Near the elbow of a robot arm, two cable conduits leave a straight run and start a loop that flexes with every elbow swing, so they must be held there without slipping or being crushed. This is the lower half of the clamp: it rests on two cast seats, 14 mm across and 58 mm apart, each with an M4 thread, and meets a cap 15 mm above them, in the plane of the conduits' centres; the conduits lie 18 mm apart, midway between the seats, and are gripped at 16 mm diameter. The drag of the flexing conduits is the only load, and 1,500 a year are needed.

With the conduits' centres in the joint plane, each half of the clamp needs only two half-round grooves. They have an 8 mm radius and lie 18 mm apart, which leaves a 2 mm rib between the conduits and 7 mm of metal beneath them.

I mill the body from 6061-T6 flat bar, 70 mm long, 15 mm high and 15 mm along the conduits. Aluminium keeps its shape under the screws, where a soft plastic would creep and let the grip fade.

Two 4.5 mm holes stand 29 mm from the middle, directly over the seats. The screws pass through cap and body into the casting, so their force goes straight down and does not bend the body. Almost 10 mm of metal remains between each groove and its hole. The edges at the joint are rounded by 1 mm and the outer ones by 2 mm, but only at the two ends of the body. Left as milled, the grooves' own ends would be sharp, and the conduits would chafe there as the loop flexes. Both ends of each groove are therefore rounded by 0.5 mm; the rib still has a 1 mm flat between them. The cap closes over the same conduits, so I ask its designer to round the ends of its grooves by 0.5 mm too.

CAD program (build123d, mm):

```python
"""Narrow clamp body. The origin is in the joint plane, midway between the conduits; y points down to the seats, z along the conduits."""

import math
from collections import namedtuple
from build123d import *

def sin(degrees):
    return math.sin(math.radians(degrees))


def tan(degrees):
    return math.tan(math.radians(degrees))


def grid(us, vs):
    return [(u, v) for u in us for v in vs]


def point(frame, *xyz):
    return (frame * Location(Vector(*xyz))).position


def heading(frame, *xyz):
    return point(frame, *xyz) - frame.position


Y = Vector(0, 1, 0)
HOME = Location()
Thread = namedtuple("Thread", "pitch core clear head key flats hex_high")  # ISO 261, 273, 4762, 4017
METRIC = {3: Thread(0.5, 2.5, 3.4, 5.5, 2.5, 5.5, 2), 4: Thread(0.7, 3.3, 4.5, 7, 3, 7, 2.8), 5: Thread(0.8, 4.2, 5.5, 8.5, 4, 8, 3.5),
          6: Thread(1, 5, 6.6, 10, 5, 10, 4), 8: Thread(1.25, 6.8, 9, 13, 6, 13, 5.3), 10: Thread(1.5, 8.5, 11, 16, 8, 16, 6.4),
          12: Thread(1.75, 10.2, 13.5, 18, 10, 18, 7.5), 14: Thread(2, 12, 15.5, 21, 12, 21, 8.8), 16: Thread(2, 14, 18, 24, 14, 24, 10)}


class Screws(namedtuple("Screws", "points way size length grip through kind lock washer", defaults=(0, 0, "Screw", "thread lock", 0))):
    """Screws that enter their thread at points, heads toward way, clamping a grip with its washer; through: the wall, if the hole passes it."""

    def seen_from(self, frame):
        back = frame.inverse()
        return self._replace(points=[point(back, p) for p in self.points], way=heading(back, self.way))

    @property
    def name(self):
        locked = self.lock and (0 < self.grip < self.size or self.kind in ("Set screw", "Grease plug"))
        return f"{self.kind} M{self.size}x{self.length}" + (f", {self.lock}" if locked else "")

    def spots(self, frame=HOME):
        return [(p.X, p.Y) for p in self.seen_from(frame).points]

    @property
    def thread_depth(self):
        return self.through or math.ceil(self.length - self.grip + 2 * METRIC[self.size].pitch)

    @property
    def drill_depth(self):
        return self.through or self.thread_depth + 2 * METRIC[self.size].pitch


Seat = namedtuple("Seat", "at way d depth fit", defaults=(False,))
LEAD_IN = 0.5
COVER = 2  # sheet of the flat covers
CONDUIT, CLAMP_WINDOW, CLAMP_HIGH, CLAMP_THICK, CLAMP_EDGE, CLAMP_BOLT_OUT, CLAMP_HEAD = 18, 16, 30, 15, 14, 8, 4.5
NARROW_CLAMP = 42
GROOVE_ROUND = 0.5  # at the grooves' ends, where the conduits flex


def clamp_screws(span, *places):
    """Through a cover into the caps."""
    return Screws([point(at, x, -CLAMP_HIGH / 2, 0) for at in places for x in (-span / 2, span / 2)], -Y, 4, 10, COVER)


def clamp_bolts(span, *places):
    """Through cap and body into the casting."""
    return Screws([point(at, way * (span / 2 + CLAMP_BOLT_OUT), CLAMP_HIGH / 2, 0) for at in places for way in (-1, 1)], -Y, 4, 35, CLAMP_HIGH - CLAMP_HEAD)


CUT = Mode.SUBTRACT


def outline(corners):
    """A face inside corners (u, v), or (u, v, radius) where they are rounded."""
    spots, turns = [Vector(c[0], c[1]) for c in corners], []
    for k, corner in enumerate(corners):
        here = spots[k]
        if len(corner) < 3 or not corner[2]:
            turns.append([here])
            continue
        back, on = (spots[k - 1] - here).normalized(), (spots[(k + 1) % len(spots)] - here).normalized()
        half, radius = back.get_angle(on) / 2, corner[2]
        turns.append([here + back * radius / tan(half), here + (back + on).normalized() * (radius / sin(half) - radius), here + on * radius / tan(half)])
    edges = []
    for turn, following in zip(turns, turns[1:] + turns[:1]):
        if len(turn) == 3:
            edges.append(Edge.make_three_point_arc(*turn))
        if (following[0] - turn[-1]).length > 1e-6:
            edges.append(Edge.make_line(turn[-1], following[0]))
    face = Face(Wire(edges))
    return face if face.normal_at().Z > 0 else outline(corners[::-1])


def disc(d, at=(0, 0)):
    return Face(Wire.make_circle(d / 2, Plane((*at, 0))))


def discs(d, spots):
    return [disc(d, spot) for spot in spots]


def prism(plane, sketch, amount, taper=0, mode=Mode.ADD):
    faces = sketch if isinstance(sketch, list) else sketch.faces()
    return extrude([plane * face for face in faces], abs(amount), plane.z_dir * math.copysign(1, amount), taper=taper, mode=mode)


def rods(points, way, d, length, mode=Mode.ADD):
    add([Solid.make_cylinder(d / 2, length, Plane(p, z_dir=way)) for p in points], mode=mode)


def tap(*patterns, at=HOME):
    for screws in (pattern.seen_from(at) for pattern in patterns):
        rods(screws.points, -screws.way, screws.size, screws.thread_depth, CUT)
        if not screws.through:
            rods(screws.points, -screws.way, METRIC[screws.size].core, screws.drill_depth, CUT)


def clear(*patterns, at=HOME):
    for screws in (pattern.seen_from(at) for pattern in patterns):
        rods(screws.points, screws.way, METRIC[screws.size].clear, screws.grip, CUT)


def head_seats(screws, d, depth, at=HOME):
    """Counterbores or spot faces for the heads and their washers."""
    screws = screws.seen_from(at)
    return [Seat(p + screws.way * (screws.grip + depth), screws.way, d, depth + screws.washer) for p in screws.points]


def sink(seats):
    tools = []
    for seat in seats:
        mouth = Plane(seat.at, z_dir=-seat.way)
        tools.append(Solid.make_cylinder(seat.d / 2, seat.depth, mouth))
        if seat.fit:
            tools.append(Solid.make_cone(seat.d / 2 + LEAD_IN, seat.d / 2, LEAD_IN, mouth))
    for tool in tools:
        add(tool, mode=CUT)


def clamp_outline(span):
    long = span / 2 + CLAMP_EDGE
    return outline([(-long, 0, 1), (long, 0, 1), (long, CLAMP_HIGH / 2, 2), (-long, CLAMP_HIGH / 2, 2)])


def clamp_window(skew, cap=False):
    """The harness runs along this frame's z."""
    return Rot(0, skew if cap else -skew, 0)


CLAMP_CAP_AT = Rot(0, 0, 180)


def clamp_holes(span):
    """In either half: the bolts' holes, from its joint face outward."""
    bolts = clamp_bolts(span, HOME)
    return bolts._replace(points=[Vector(p.X, 0, 0) for p in bolts.points], way=Y, grip=CLAMP_HIGH / 2)


def clamp_head_seats(span):
    return head_seats(clamp_bolts(span, HOME), 8, CLAMP_HEAD, CLAMP_CAP_AT)


span = NARROW_CLAMP
cap = False
skew = 0

with BuildPart() as half:
    extrude(clamp_outline(span), CLAMP_THICK / 2, both=True)
    prism(Plane(clamp_window(skew, cap)).offset(-CLAMP_THICK), discs(CLAMP_WINDOW, grid((-CONDUIT / 2, CONDUIT / 2), [0])), 2 * CLAMP_THICK, mode=CUT)
    fillet([e for e in half.edges().filter_by(GeomType.CIRCLE) if abs(e.radius - CLAMP_WINDOW / 2) < 0.01], GROOVE_ROUND)
    clear(clamp_holes(span))
    if cap:
        sink(clamp_head_seats(span))
        tap(clamp_screws(span, HOME), at=CLAMP_CAP_AT)

result = half.part
```
